In a robot vacuum cleaner's dust bin, air rises from the dirt through a filter and leaves at the side. This part holds the filter, and the owner lifts it out to clean it. Datum: the filter's middle, on the bin's ledge; mm.

- Filter: a pleated block of 90 x 70 x 7 on a foam sheet 2 thick.
- Bin walls above the ledge: x = ±60.1, y = -51.1 and +51.8. The opening below is 0.9 smaller on every side.
- A foam ring, 3 thick and 3 high, seals against the walls when squeezed to 2.1.
- Air outlet in one side wall: heights 5 to 14, y from -29 to +11. Keep it free.
- The closed lid's pegs press down at height 2 at (±52, ±43), and on the filter at height 11 at (±44, ±34).
- Free height: 14.5.
- A clogged filter sees 700 Pa from below.
- 200,000 a year.

What matters is that no dust passes round the filter and that air passes freely through it. I mould the frame in ABS, as one tray.

Its plate is 2 mm thick and 119.6 x 102.3 mm, so it drops in with 0.3 mm all round and rests on the ledge. A clogged filter lifts frame and filter together with 700 Pa x 0.0122 m² = 8.5 N. The pocket grips the filter, so the lid's four outer pegs may have to hold the whole 8.5 N, 2.1 N each. Should the filter slip, the four inner pegs hold its share, 700 Pa x 0.0063 m² = 4.4 N.

An upright wall, 1.3 mm thick and 3 mm high, stands just inside the plate's edge and squeezes the foam ring to 2.1 mm against the bin. It ends at height 5, right under the outlet.

The filter's pocket is 89 x 69 mm inside, with 9 mm walls that reach the top of foam and pleats. A 1 mm chamfer round its mouth leads the filter in and keeps the walls clear of the lid's inner pegs. Under it are three windows of 26 x 64 mm, 79% of the filter's area. The 3 mm bars between them carry the foam. Two tabs rise to 14 mm, 3 mm above the pocket, for the fingers.

A pocket of the filter's own 90 x 70 mm wouldn't seal the pleated block. The draft of the walls would leave 0.02 mm at its foot and 0.09 mm at its top on every side, plus whatever the block is under size, and fine dust that comes through the foam could pass there. The pocket is therefore 0.5 mm smaller on every side, and below the chamfer its walls squeeze the block by at least 0.4 mm. For this I ask the filter's designer for a soft nonwoven edge and a block of no less than 90 x 70 mm.

The part in FreeCAD (millimetres):

```python
"""Filter frame. The brief's datum, the filter's middle on the bin's ledge, lies at (0, 85, 51) here."""

import math
import FreeCAD as App
import Part
from FreeCAD import Vector

WALL, THIN, PLAY = 2.5, 2, 0.3
DRAFT = 0.6
SIDES = (1, -1)  # left, right
FLOOR_TOP = 13
SEAL_T, SEAL_GAP = 3, 2.1  # foam gaskets, free and fitted
BAY_Y = 32.7
BIN_X = 61.3
BIN_TOP = 68.5
BIN_BACK = 135.5
BIN_LEDGE = 51
BIN_UPPER_WALL = 1.6
FILTER, FILTER_Y = (90, 70, 7), 85
FILTER_GRIP = 0.5  # by which the pocket is smaller on every side, to squeeze the block's soft edge
LID_SEAL_Z = BIN_TOP - SEAL_T

X, Z = Vector(1, 0, 0), Vector(0, 0, 1)


def pad(w, h, x, y, r):
    """The sides of a rectangle about its middle, and its corner radius."""
    return x - w / 2, x + w / 2, y - h / 2, y + h / 2, r


def wedge(x0, x1, y0, y1, z0, z1, in_x, in_y):
    """A block whose sides lean in by so much in x and y between z0 and z1."""
    solid = Part.makeWedge(x0, z0, -y1, -y1 + in_y, x0 + in_x,
                           x1, z1, -y0, -y0 - in_y, x1 - in_x)
    return solid.rotated(Vector(0, 0, 0), X, 90)


def drafted(outline, z0, z1, lean=DRAFT):
    """The rounded outline, true to size at z0, extruded to z1 and narrowing on the way."""
    x0, x1, y0, y1, r = outline
    inward = (z1 - z0) * math.tan(math.radians(lean))
    parts = [wedge(x0 + r, x1 - r, y0, y1, z0, z1, 0, inward)]
    corners = [(x1 - r, y1 - r), (x0 + r, y1 - r), (x0 + r, y0 + r), (x1 - r, y0 + r)]
    for i, (x, y) in enumerate(corners):
        base = Vector(x, y, z0)
        corner = Part.makeCone(r, r - inward, z1 - z0, base, Z, 90)
        parts.append(corner.rotated(base, Z, 90 * i))
    middle = wedge(x0, x1, y0 + r, y1 - r, z0, z1, inward, 0)
    return middle.multiFuse(parts).removeSplitter()


def prism(outline, z0, z1):
    """The rounded outline, extruded with upright sides."""
    x0, x1, y0, y1, r = outline
    box = Part.makeBox(x1 - x0, y1 - y0, z1 - z0, Vector(x0, y0, z0))
    return box.makeFillet(r, [e for e in box.Edges if e.BoundBox.ZLength > (z1 - z0) / 2])


def level(shape, z):
    """Its edges that lie at this height."""
    return [e for e in shape.Edges if abs(e.CenterOfMass.z - z) < 1e-4]


def rounded(shape, z, radius):
    """The shape, with its edges at this height rounded."""
    return shape.makeFillet(radius, level(shape, z))


def lean_in(height):
    return height * math.tan(math.radians(DRAFT))


def bin_chamber(inset, z):
    """The outline of the dirt chamber at a height, so far inside its outer faces."""
    inset -= lean_in(z - FLOOR_TOP)
    return inset - BIN_X, BIN_X - inset, BAY_Y + inset, BIN_BACK + WALL - inset, 5 - inset


def seal_seat(inset):
    """The outline so far inside the upper walls, which the foam rings of lid and filter frame press against."""
    return bin_chamber(BIN_UPPER_WALL + inset, (BIN_LEDGE + BIN_TOP) / 2)


w, d, h = FILTER
pocket_w, pocket_d = w - 2 * FILTER_GRIP, d - 2 * FILTER_GRIP
floor, top = BIN_LEDGE + THIN, BIN_LEDGE + THIN + 2 + h

frame = prism(bin_chamber(BIN_UPPER_WALL + PLAY, BIN_LEDGE), BIN_LEDGE, floor)
frame = frame.fuse(drafted(seal_seat(SEAL_GAP), floor, floor + SEAL_T)).removeSplitter()
frame = frame.cut(rounded(drafted(seal_seat(SEAL_GAP + 1.3), floor, floor + SEAL_T, -DRAFT), floor, THIN / 4))

# the filter's walls, with a fillet round their roots
walls = drafted(pad(pocket_w + 3.6, pocket_d + 3.6, 0, FILTER_Y, 2.5), floor, top)
frame = frame.fuse(walls).removeSplitter()
roots = [e for e in level(frame, floor)
         if abs(e.CenterOfMass.x) < w / 2 + 4 and abs(e.CenterOfMass.y - FILTER_Y) < d / 2 + 4]
frame = frame.makeFillet(THIN / 2, roots)

pocket = pad(pocket_w, pocket_d, 0, FILTER_Y, 1)
frame = frame.cut(rounded(drafted(pocket, floor, top, -DRAFT), floor, 0.8))  # the foam gives way to the fillet
frame = frame.cut(drafted(pocket, top - 1, top, -45))  # leads the block in and clears the lid's pegs

# tabs to lift it by
tab_top = LID_SEAL_Z - 0.5
tab_lean = lean_in(tab_top - floor)
tabs = []
for s in SIDES:
    x0, x1 = sorted((s * (w + 1) / 2, s * (w / 2 + 4 + 14 / 2)))
    tabs.append(wedge(x0, x1, FILTER_Y - 1.6 / 2, FILTER_Y + 1.6 / 2, floor, tab_top, tab_lean, tab_lean))
frame = frame.multiFuse(tabs).removeSplitter()

for k in (-1, 0, 1):
    frame = frame.cut(prism(pad(w / 3 - 4, d - 6, k * (w / 3 - 1), FILTER_Y, 2), BIN_LEDGE, floor))

result = frame
Part.show(result)
```
